Main petrol tank of a spraying drone, lying flat between the spray tank and the centre frame. Datum: middle of its underside; x across, y to the rear, z up.

- Hold at least 18 L; 0.05 bar inside.
- It rests on the spray tank, whose top has two round ridges along y at x ±77: 6.5 mm high, 23 mm wide, about 320 mm long, with 3 mm fillets at the foot.
- Room: x ±230, y ±240, and a plate at z 111. Foam pads, 15 mm thick, press down from that plate.
- The filler must be reached from behind, beyond y 340. A beam crosses the rear at y 245 to 248, with its lower edge at z 54.
- The bought weld-on filler neck is 60 mm high and has a 58 mm flange and a 36 mm spigot.
- Two suction pipes, a vent, a return and a level sensor sit in 16 mm holes. They rise through plate openings: 320 x 84 mm at y ±197, and 150 x 70 mm at y 70.
- Fuel must still be drawn with the drone tilted 10° any way.
- Quantity: 60 a year.

The space is wide and low, so the tank is a slab of 444 x 464 x 101 mm. With 3 mm walls the inside is about 438 x 458 x 95 mm, or 19 L.

At 60 a year rotational moulding in HDPE suits it: one cheap mould gives a seamless tank with the filler's nose included. The nose is 90 mm wide and passes under the beam with 5 mm to spare. The neck is welded on it at y 395.

Broad flat faces warp and bulge, so top and bottom each have two round-bottomed grooves 7 mm deep. The lower pair also drops over the spray tank's ridges with half a millimetre of play in depth, which stops the tank from sliding.

The slab is smaller than its room because petrol swells HDPE by about 2%, and a rotational moulding may come out 1% large. A slab of 456 x 476 mm fits only until it is filled: it grows to about 465 x 486 mm in a room of 460 x 480 mm. This one grows to 453 x 473 mm, or to 457 x 478 mm if it was moulded large. The 2 mm that it gains in height go into the foam pads.

Swelling also moves the grooves 1.5 mm off the ridges, or 2.3 mm on a large moulding, so the lower pair is 4 mm wider than the upper. While dry, the tank can shift 2 mm to either side.

The two suction pipes stand in opposite corners, at (120, 205) and (-120, -205), so that one of them stays near the fuel when the drone tilts forward, back or sideways. At 10° in the worst direction, between these, about 2 L stay out of reach. All five 16 mm holes are cut in a jig, under the openings in the plate.

CAD program (build123d, mm):

```python
"""Fuel tank. Its underside lies at z 738 here, not at 0: TANK_TOP is the top of the spray tank, on which it rests."""

import math
from collections import namedtuple
from build123d import *

Y = Vector(0, 1, 0)
Z = Vector(0, 0, 1)
SIDES = (1, -1)
TANK_TOP = 738
TANK_R = 12
TANK_WALL = 3
FITTING_HOLE = 16
FUEL_X, FUEL_Y, FUEL_TOP = 222, 232, 839  # petrol swells the tank by 2%, in a room of 230 and 240
FUEL_NOSE, FUEL_NECK = (110, 90, 440, 751, 787), (395, 50, 60, 4)
PICKUP_AT, VENT_AT, RETURN_AT, SENDER_AT = (120, 205), (40, 190), (0, 172), (-40, 72)  # the two pickups stand in opposite corners
RIB_X, RIB_L, RIB_R, RIB_DEPTH = 77, 300, 14, 7  # against warping; the spray tank's ridges key it to the fuel tank's grooves
KEY_R = 18  # the lower grooves are wider, as swelling moves them off the ridges


def tan(a):
    return math.tan(math.radians(a))


Bore = namedtuple("Bore", "kind d at along depth through pitch", defaults=(False, 0))


def drilled(d, at, along, depth, through=True):
    return Bore("drill", d, Vector(at), Vector(along), depth, through)


def sunk(d, at, along, depth):
    """A flat-bottomed socket or counterbore."""
    return Bore("flat", d, Vector(at), Vector(along), depth)


def pilot(hole):
    """Diameter and full depth of the drill that goes first."""
    if hole.kind == "tap":
        return hole.d - hole.pitch, hole.depth + 2 * hole.pitch
    return (round(hole.d - 0.25, 1) if hole.d < 13 else round(hole.d) - 0.25, hole.depth + 1) if hole.kind == "ream" else (hole.d, hole.depth)


def cut_holes(holes):
    for hole in holes:
        rod(hole.d, hole.at - hole.along * 3, hole.at + hole.along * hole.depth, Mode.SUBTRACT)
        if not hole.through and hole.kind != "flat":
            d, depth = pilot(hole)
            turned([(0, 0), (d / 2, 0), (d / 2, depth), (0, depth + d / 2 / tan(59))], Plane(hole.at, z_dir=hole.along), Mode.SUBTRACT)


def outline(points):
    """A face through corners (x, y) or (x, y, radius)."""
    corners, edges = [], []
    for k, p in enumerate(points):
        here, r = Vector(*p[:2]), p[2] if len(p) > 2 else 0
        back, on = ((Vector(*points[j % len(points)][:2]) - here).normalized() for j in (k - 1, k + 1))
        half = math.acos(max(-1, min(1, back.dot(on)))) / 2
        reach = r / math.tan(half)
        corners.append((here + back * reach, here + (back + on).normalized() * (r / math.sin(half) - r) if r else None, here + on * reach))
    for (start, middle, end), following in zip(corners, corners[1:] + corners[:1]):
        if middle is not None:
            edges.append(Edge.make_three_point_arc(start, middle, end))
        if (following[0] - end).length > 1e-6:
            edges.append(Edge.make_line(end, following[0]))
    face = Face(Wire(edges))
    return face if face.normal_at().Z > 0 else -face


def prism(face, start, end, plane=Plane.XY, mode=Mode.ADD):
    extrude(plane.offset(start) * face, amount=end - start, dir=plane.z_dir, mode=mode)


def rod(d, a, b, mode=Mode.ADD):
    a, b = Vector(a), Vector(b)
    add(Solid.make_cylinder(d / 2, (b - a).length, Plane(a, z_dir=b - a)), mode=mode)


def turned(profile, plane=Plane.XY, mode=Mode.ADD):
    """Revolves corners (radius, height) about the plane's normal."""
    section = Plane(plane.origin, x_dir=plane.x_dir, z_dir=-plane.y_dir) * outline(profile)
    revolve(section, Axis(plane.origin, plane.z_dir), mode=mode)


ALONG_X = Plane.YZ  # sketch x is y, sketch y is z


def lump(points, xs, r):
    """A side outline drawn across x, with all its edges rounded."""
    with BuildPart() as part:
        prism(outline(points), *xs, ALONG_X)
        fillet(part.edges(), r)
    return part.part


def ribs(part, height, out, inset, proud=False, radius=RIB_R):
    """Two round-bottomed grooves in a broad level face, or the ridges that fit into them."""
    way = -1 if proud else 1
    r, half = radius + way * inset - 0.5 * proud, RIB_L / 2 - 2 * proud
    for s in SIDES:
        at = Vector(s * RIB_X, 0, height) + out * way * (radius - RIB_DEPTH)
        turned([(0, -half - r), (r, -half - r, r - 1), (r, half + r, r - 1), (0, half + r)], Plane(at, x_dir=out * way, z_dir=Y), Mode.ADD if proud else Mode.SUBTRACT)
    level = height - out.Z * inset
    fillet([e for e in part.edges() if all(abs((e @ t).Z - level) < 1e-3 for t in (0, 0.5, 1)) and abs(e.center().X) < RIB_X + r and abs(e.center().Y) < half + r], 3 + inset if proud else 6 - inset)


def filler(part, nose, r, inset):
    """A nose that grows from the tank's rear, to carry the filler neck."""
    (x, w, end, under, top), i = nose, inset
    add(lump([(0, under + i), (end - i, under + i), (end - i, top - i), (0, top - i)], (x - w / 2 + i, x + w / 2 - i), r - i))
    fillet(part.edges(Select.NEW), 3 + i)


def mouth(nose, neck_sizes):
    return sunk(neck_sizes[1] - 14, (nose[0], neck_sizes[0], nose[4]), -Z, TANK_WALL + 1)


FUEL_MOUTH = mouth(FUEL_NOSE, FUEL_NECK)


def fuel_form(inset):
    i = inset
    with BuildPart() as part:
        add(lump([(i - FUEL_Y, TANK_TOP + i), (FUEL_Y - i, TANK_TOP + i), (FUEL_Y - i, FUEL_TOP - i), (i - FUEL_Y, FUEL_TOP - i)], (i - FUEL_X, FUEL_X - i), TANK_R - 4 - i))
        filler(part, FUEL_NOSE, TANK_R - 4, i)
        ribs(part, FUEL_TOP, Z, i)
        ribs(part, TANK_TOP, -Z, i, radius=KEY_R)
    return part.part


PICKUPS = [(s * PICKUP_AT[0], s * PICKUP_AT[1]) for s in SIDES]
FUEL_HOLES = [FUEL_MOUTH, *(drilled(FITTING_HOLE, (*at, FUEL_TOP), -Z, TANK_WALL + 1) for at in (*PICKUPS, VENT_AT, RETURN_AT, SENDER_AT))]
form = fuel_form
holes = FUEL_HOLES

with BuildPart() as part:
    add(form(0))
    add(form(TANK_WALL), mode=Mode.SUBTRACT)
    cut_holes(holes)

result = part.part
```
